Needed: 600 a year of a rear cap that shuts the circuit board into a robot's joint drive, 88 mm across. It sits on the drive's end shield at z = 0, which has a 78 mm bore with the board's top 2 mm down in it. Six M3 screws on an 83 mm circle, at 30 degrees and every 60 from there, hold it. A leg frame may be bolted flat against the cap at z = 7.4, by eight M3 screws on the same circle at ±45, ±75, ±105 and ±165 degrees and two 3 mm dowels at ±125, all passing through to the housing. That joint carries up to 120 N m of bending and 60 N m of twist. One cable socket lies on the axis and needs a 21 mm opening; two more face +x and need 31 mm of width from x = 20 outward.

The cap is a lid, but also a spacer in the leg's load path. It is turned from 6061, with a solid ring 6.5 mm wide and 7.4 mm high where the screws pass, and a face of only 1.5 mm over the board.

A spigot of 77.88 mm centres it in the 78 mm bore; the 0.12 mm of play leaves room for anodising on both parts. It ends 0.3 mm above the board.

The six cap screws sit in pockets 3.2 mm deep, so their 3 mm heads lie below the face and the leg frame bears flat. The pockets are open to the rim, which makes them simple to mill. The dowels run through 3.02 mm holes and take the twist. They stand 83 x sin 125° = 68 mm apart, so each carries 60 / 0.068 = 880 N. One notch with rounded corners frees both side sockets.

The part in CadQuery (millimetres):

```python
"""Medium cap, in the drive's frame: z = 0 is the drive's output face, so the cap's seat on the end shield, the brief's z = 0, lies at z = 51.6."""

import math
import cadquery as cq

CAP_PLAY = 0.12  # a drive cap's spigot, with room for the anodising on both faces
SLIP = 0.02
CLEAR = 3.4  # ISO 273 medium
HEAD = 5.5  # ISO 4762

D = 88
MOTOR_D = 78
BOARD_D = 78
PORT = (20, 15.5)  # notch for the sockets: from x, half width
CAP_SCREW = (3, 6)  # size, count
BOARD, CAP_WALL = 1.6, 1.5
BOARD_Z = 48
CAP_Z = BOARD_Z + BOARD + 2
END = 59
REAR_CIRCLE = (D + MOTOR_D) / 2  # the medium drive's rear mount: eight M3 and two dowels, through cap and shield into the housing
REAR_DOWEL = 3
JOURNAL_BORE = 21


def polar(r, degrees):
    return (r * math.cos(math.radians(degrees)), r * math.sin(math.radians(degrees)))


REAR_SPOTS = [polar(REAR_CIRCLE / 2, s * a) for a in (45, 75, 105, 165) for s in (-1, 1)]
REAR_DOWELS = [polar(REAR_CIRCLE / 2, s * 125) for s in (-1, 1)]

spigot, room, rim = (BOARD_D - CAP_PLAY) / 2, BOARD_D / 2 - 1.5, BOARD_Z + BOARD + 0.3
eye = JOURNAL_BORE / 2  # round the middle socket
size, count = CAP_SCREW

port = (
    cq.Workplane("XY", origin=(PORT[0], -PORT[1], rim))
    .box(D, 2 * PORT[1], END - rim, centered=False)
    .edges("|Z and <X")
    .fillet(3.5)
)

cap = (
    cq.Workplane("XZ")
    .polyline([
        (eye, END - CAP_WALL),
        (room, END - CAP_WALL),
        (room, rim),
        (spigot - 0.3, rim),
        (spigot, rim + 0.3),
        (spigot, CAP_Z),
        (D / 2 - 0.3, CAP_Z),
        (D / 2, CAP_Z + 0.3),
        (D / 2, END - 0.5),
        (D / 2 - 0.5, END),
        (eye, END),
    ])
    .close()
    .revolve(360, (0, 0, 0), (0, 1, 0))
    .cut(port)
)

# open pockets for the screw heads
cap = (
    cap.faces(">Z")
    .workplane(origin=(0, 0, END))
    .polarArray(REAR_CIRCLE / 2 + 3, 180 / count, 360, count)
    .slot2D(6 + HEAD + 0.7, HEAD + 0.7)
    .cutBlind(-(size + 0.2))
)

cap = (
    cap.polarArray(REAR_CIRCLE / 2, 180 / count, 360, count)
    .hole(CLEAR)
    .pushPoints(REAR_SPOTS)
    .hole(CLEAR)
    .pushPoints(REAR_DOWELS)
    .hole(REAR_DOWEL + SLIP)
)

result = cap
```
